At the end of its stroke, a solenoid plunger with a kicking foot, about 1 kg together, must be caught by a rubber ring 55 mm outside and 29 mm inside. This part sits on the plunger's rear end, which is 25 mm in diameter with an M6 thread in its centre, and lands on the ring. In the worst case, a kick with no ball, it brings some 15 J, and the rubber gives about 5 mm, so the force peaks near 6 kN. With the plunger drawn back, a fixed plate stands only 10.8 mm behind the plunger's end face, and nothing may touch it. Plan for 50 a year.

The disc covers the whole rubber ring, so it is 55 mm in diameter. It is cut from 6.35 mm plate of C45 steel, drilled, countersunk, quenched and tempered, and zinc plated.

The blow loads the disc in bending. The ring pushes at a mean radius of 21 mm, 8.5 mm outside the plunger's edge. There, 6 kN spread over π × 25 mm is 76 N/mm, which gives a bending stress of 6 × 76 × 8.5/6.35² = 96 MPa. The ring pushes the disc off the plunger, so the blow hangs on the screw and the stress rises toward its head. The screw therefore goes in with thread locker, and a kick without a ball is to be tested. At the countersink's edge, 14.25 mm inside the ring's mean radius, 6 kN spread over π × 13.5 mm is 141 N/mm, and the stress is 6 × 141 × 14.25/6.35² = 299 MPa. Mild steel yields at 235 MPa, so it would be too weak around the screw, by 64 MPa. The disc is therefore of C45, quenched and tempered, which yields at 490 MPa and leaves 191 MPa in hand.

One M6 screw through a 6.6 mm hole holds it. Behind the disc, only 4.4 mm is left to the fixed plate. A cap head 6 mm high would strike it, so a 13.5 mm countersink takes the head flush.

The model, in OpenSCAD:

```openscad
// Stop disc.

$fn = 96;

steel = 6.35;  // C45, quenched and tempered: mild steel would yield around the screw
clear_6 = 6.6;
sink_6 = 13.5;  // countersink for ISO 10642
disc_d = 55;

// A profile of (radius, z) turned about z.
rotate_extrude()
    polygon([
        [clear_6 / 2, 0],
        [disc_d / 2, 0],
        [disc_d / 2, steel],
        [sink_6 / 2, steel],
        [clear_6 / 2, steel - (sink_6 - clear_6) / 2]
    ]);
```
